- Holds a video camera at a small quadcopter's nose and stops its battery.
- Datum: the frame's face (z = 0) at the deck's front edge (y = 0); nose at −y; +z is down in flight.
- Camera: case 20 wide, 10.2 deep, reaching 7 below and 9 above the lens axis. The lens (10.6 across, 8 long) meets the case's front at y = −15.9, z = 10.3. The top leans 8 degrees forward.
- Antenna and leads leave the case's underside. Two 0.8 mm leads run back at x = 4, along the frame.
- 1 mm foam sticks to the case's top.
- A landing hood sits 11 mm above the lens axis, parallel to the case, with 2.2 × 0.8 mm pegs 11 mm apart, 5.1 mm behind the case's front. It takes 6 N.
- Deck: z = 5.6 to 7. Its 4 mm front posts end at z = 1.6, with 1.7 mm screws at (±11, 2).
- Battery: nose at y = −2.5, lower face at z = 9.3.
- 40 a year.

The antenna hangs from the case, so the camera has to enter from below. The holder is open there: two 1 mm cheeks stand 20.6 mm apart, with front lips that leave 14.6 mm for the lens. A 1 mm roof closes the top, with the camera's foam under it and the hood glued on it. One peg gets a 2.5 mm hole and the other a 3.5 mm slot, which takes up scatter in their pitch.

A spine 15 mm wide joins this box to the frame. It bears on the deck's edge and stops the battery's nose up to z = 14. Its ledge at z = 9.1 lies 0.2 mm under the battery, to back it in a landing.

The foot is 1.6 mm thick and fills the gap under the posts, so the deck's own two screws clamp it. A tongue fits between the posts, and a 3 × 1.8 mm gate passes the leads.

Such a shape at 40 a year is a filament print, in ABS. It stands on its foot, with supports under cheeks and roof.

The part in CadQuery (millimetres):

```python
"""Camera holder. Its origin lies on the frame's face at the deck's front edge.

PLATE_Z, DECK_Z, CHEEK_Z, CELL_Y, CAMERA_Y and CAMERA_Z count from the quadcopter's own origin, from which the holder's lies at HOLDER_AT.
"""

import math

import cadquery as cq

FIT = 0.3  # play of a print against its neighbour
LEAD_IN = 0.3
PLATE_Z = 27.5  # the plate's flat face
DECK_Z = 34.5
DECK_W, DECK_L, DECK_T = 26, 48, 1.4
POST_D = 4
POST_X = (DECK_W - POST_D) / 2
POST_H = DECK_Z - PLATE_Z
FOOT_T = 1.6  # the camera holder's foot
SCREW_HOLE = 2
SADDLE_T = 1.9
CELL_Y = -26.5  # its front end
CAMERA_HEADER_X = -4
TAPE_T = 0.2
CAMERA_Y, CAMERA_Z, CAMERA_TILT = -39.9, 37.8, 8
CASE_W = 20
CASE_DEEP = 10.2
CASE_BOTTOM = -7
CASE_TOP = 9
CAMERA_PAD_W = 19
CAMERA_PAD_T = 1
CHEEK_Z = 29.8  # their lower edge
CHEEK_T, CHEEK_PLAY, CHEEK_R, CHEEK_EDGE_R = 1, 0.3, 2, 0.8
CHEEK_FRONT_GAP, CHEEK_REAR_GAP = 0.7, 3.2  # under the hood
HOLDER_WALL, ROOF_T = 1.2, 1
HOLDER_GAP = 14.6  # between the lips
SPINE_W, CELL_STOP_H, LEDGE_LEAD_IN = 15, 14, 1
TONGUE_L = 1.6  # stands between the tray's front posts
WIRE_GATE_X, WIRE_GATE_W, WIRE_GATE_H = -CAMERA_HEADER_X, 3, 1.8  # for the camera's leads
HOOD_Z = CASE_TOP + CAMERA_PAD_T + ROOF_T
PEG_D = 2.2
PEG_PITCH = 11
PEG_SLOT_L = 3.5  # one peg stands in a hole, the other in a slot that takes up the scatter of their pitch
HOLDER_AT = cq.Vector(0, -DECK_L / 2, PLATE_Z)

tilt = math.radians(CAMERA_TILT)
camera = cq.Plane(
    origin=cq.Vector(0, CAMERA_Y, CAMERA_Z) - HOLDER_AT,
    xDir=(1, 0, 0),
    normal=(0, -math.sin(tilt), math.cos(tilt)),
)
wide = CASE_W + 2 * CHEEK_PLAY
front, back = -FIT - CHEEK_T, CASE_DEEP + FIT + HOLDER_WALL
below = CASE_BOTTOM - 5
stop, root = CELL_Y - HOLDER_AT.y, camera.toWorldCoords((0, CASE_DEEP, 0)).y
ledge = POST_H + SADDLE_T + TAPE_T

cheeks = (
    cq.Workplane(cq.Plane(origin=camera.origin, xDir=camera.yDir, normal=(1, 0, 0)))
    .polyline([
        (front, below),
        (back, below),
        (back, HOOD_Z - CHEEK_REAR_GAP),
        (front, HOOD_Z - CHEEK_FRONT_GAP),
    ])
    .close()
    .extrude(wide / 2 + CHEEK_T, both=True)
    .edges("|X").edges(">>Z[-2]").fillet(CHEEK_R)
    .faces("<Y").edges("not |X").fillet(CHEEK_EDGE_R)
)
under_cheeks = (
    cq.Workplane("XY", origin=(0, 0, CHEEK_Z - PLATE_Z))
    .rect(2 * DECK_L, 2 * DECK_L)
    .extrude(2 * below)
)

# the lips and the middle of the back carry the roof
lips = (
    cq.Workplane(camera)
    .moveTo(0, front + CHEEK_T / 2)
    .rect(wide, CHEEK_T)
    .moveTo(0, back - HOLDER_WALL / 2)
    .rect(HOLDER_GAP, HOLDER_WALL)
    .extrude(HOOD_Z)
)

# stands on the front rail, bears on the deck's edge, and stops and carries the cell's nose
spine = (
    cq.Workplane("YZ")
    .polyline([
        (root, 0),
        (0, 0),
        (0, ledge - LEDGE_LEAD_IN),
        (-LEDGE_LEAD_IN, ledge),
        (stop, ledge),
        (stop, CELL_STOP_H),
        (root, CELL_STOP_H),
    ])
    .close()
    .extrude(SPINE_W / 2, both=True)
)
tongue = (
    cq.Workplane("XY")
    .box(DECK_W - 2 * POST_D - FIT, TONGUE_L, POST_H - DECK_T - FIT, centered=(True, False, False))
    .faces(">Y").edges("not <Z").chamfer(LEAD_IN)
)

# foot, clamped between the frame and the front posts
foot = (
    cq.Workplane("XY")
    .moveTo(0, POST_D / 2)
    .slot2D(DECK_W, POST_D)
    .extrude(FOOT_T)
    .polyline([
        (-SPINE_W / 2, stop),
        (SPINE_W / 2, stop),
        (POST_X, 0),
        (POST_X, POST_D / 2),
        (-POST_X, POST_D / 2),
        (-POST_X, 0),
    ])
    .close()
    .extrude(FOOT_T)
    .pushPoints([(-POST_X, POST_D / 2), (POST_X, POST_D / 2)])
    .circle(SCREW_HOLE / 2)
    .cutBlind(FOOT_T)
)
wire_gate = cq.Workplane("XY", origin=(WIRE_GATE_X, 0, 0)).box(
    WIRE_GATE_W, -2 * root, WIRE_GATE_H, centered=(True, True, False)
)

# open at the foot, where the camera slides in with its antenna and leads
cavity = (
    cq.Workplane(camera)
    .moveTo(0, CASE_DEEP / 2)
    .rect(wide, CASE_DEEP + 2 * FIT)
    .extrude(2 * HOOD_Z, both=True)
    .moveTo(0, 0)
    .rect(HOLDER_GAP, CASE_DEEP)  # passes the lens
    .extrude(2 * HOOD_Z, both=True)
)

# roof: the hood is glued on it, and the camera sticks under it
roof = (
    cq.Workplane(camera)
    .workplane(offset=HOOD_Z)
    .moveTo(0, (front + back - HOLDER_WALL) / 2)
    .rect(CAMERA_PAD_W, back - HOLDER_WALL - front)
    .moveTo(-PEG_PITCH / 2, CASE_DEEP / 2)
    .circle((PEG_D + FIT) / 2)
    .moveTo(PEG_PITCH / 2, CASE_DEEP / 2)
    .slot2D(PEG_SLOT_L, PEG_D + FIT)
    .extrude(-ROOF_T)
)

result = (
    cheeks.cut(under_cheeks)
    .union(lips)
    .union(spine)
    .union(tongue)
    .union(foot)
    .cut(wire_gate)
    .cut(cavity)
    .union(roof)
)
```
